On top of a coffee grinder's bearing post sits a collar that carries the hopper's lid and takes the thrust of the spindle. Datum: the post's end face.

- Post: bronze, bored 8 mm. Its end is 10 mm across for 2.5 mm; below that is a right-hand M11 × 0.75 thread down to 11.5 mm.
- Spindle: 7.97 mm across, turning clockwise and sliding through.
- Adjusting nut: steel, with a flat face 14 mm across and an 8.5 mm recess. It turns on the collar 2.5 mm above the datum and presses down with 200 N.
- Lid: 0.6 mm brass with a 15.2 mm hole, its upper face 3 mm below the datum, joined for good.
- Gate: 0.6 mm brass with the same hole, turning directly under the lid. A wave washer, 1 mm high when fitted, and a 15 × 1 mm shaft circlip hold it up.
- Lid and collar come off together by hand.
- 400 a year.

A steel nut turns on this part under load, so it is phosphor bronze, turned from bar.

Its M11 thread screws down until an inner floor, 2.5 mm thick, seats on the post's end. The thrust goes straight into the post: 200 N on a ring of 8.5 to 10 mm is 9 MPa. The nut runs on a land of 8.5 to 13.6 mm, at 2.3 MPa. The clockwise drag of the nut tightens the right-hand thread, so the lid cannot work loose while grinding.

An 18 mm seat rests on the lid and is soldered to it. Below it a 15 mm pivot, 5.5 mm long, passes through lid and gate. Lid, gate, washer and clip add up to 3.2 mm, which sets the lower side of the groove. The groove is 14.3 mm across and 1.1 mm wide, and leaves 1.65 mm of wall outside the thread.

The part in FreeCAD (millimetres):

```python
"""Collar. z = 0 is the lid's upper face, 3 mm below the post's end face; z points up."""

import math

import FreeCAD as App
import Part
from FreeCAD import Vector

SHEET = 0.6
PIVOT_D = 15
POST_THREAD = 11
POST_PITCH = 0.75
COLLAR_L, COLLAR_H, COLLAR_FLOOR, COLLAR_TAP, SPINDLE_HOLE, CHAMFER = 5.5, 5.5, 3, 1.5, 8.5, 0.5
WAVE_H = 1
CLIP_T = 1
GROOVE_D = 14.3
GROOVE_W = 1.1
CLIP_DROP = 2 * SHEET + WAVE_H + CLIP_T

lower = Part.makePolygon([
    Vector(9.75 - 0.8, 0, 2.8),
    Vector(6.8, 0, 2.8),
    Vector(6.8, 0, COLLAR_H),
    Vector(0, 0, COLLAR_H),
    Vector(0, 0, -COLLAR_L),
    Vector(PIVOT_D / 2 - CHAMFER, 0, -COLLAR_L),
    Vector(PIVOT_D / 2, 0, CHAMFER - COLLAR_L),
    Vector(PIVOT_D / 2, 0, 0),
    Vector(9, 0, 0),
    Vector(9, 0, 0.8),
    Vector(9.75, 0, 0.8),
    Vector(9.75, 0, 2.8 - 0.8),
])
mid = 0.8 * math.sqrt(0.5)
rounding = Part.Arc(
    Vector(9.75, 0, 2.8 - 0.8),
    Vector(9.75 - 0.8 + mid, 0, 2.8 - 0.8 + mid),
    Vector(9.75 - 0.8, 0, 2.8),
).toShape()
profile = Part.Face(Part.Wire(lower.Edges + [rounding]))
collar = profile.revolve(Vector(0, 0, 0), Vector(0, 0, 1), 360)

groove_base = Vector(0, 0, -CLIP_DROP)
groove = Part.makeCylinder(PIVOT_D, GROOVE_W, groove_base).cut(
    Part.makeCylinder(GROOVE_D / 2, GROOVE_W, groove_base)
)
collar = collar.cut(groove)

for d, top in ((SPINDLE_HOLE, COLLAR_H), (POST_THREAD - POST_PITCH, COLLAR_FLOOR), (POST_THREAD, COLLAR_TAP)):
    bore = Part.makeCylinder(d / 2, COLLAR_L + top, Vector(0, 0, -COLLAR_L))
    collar = collar.cut(bore)

result = collar
Part.show(result)
```
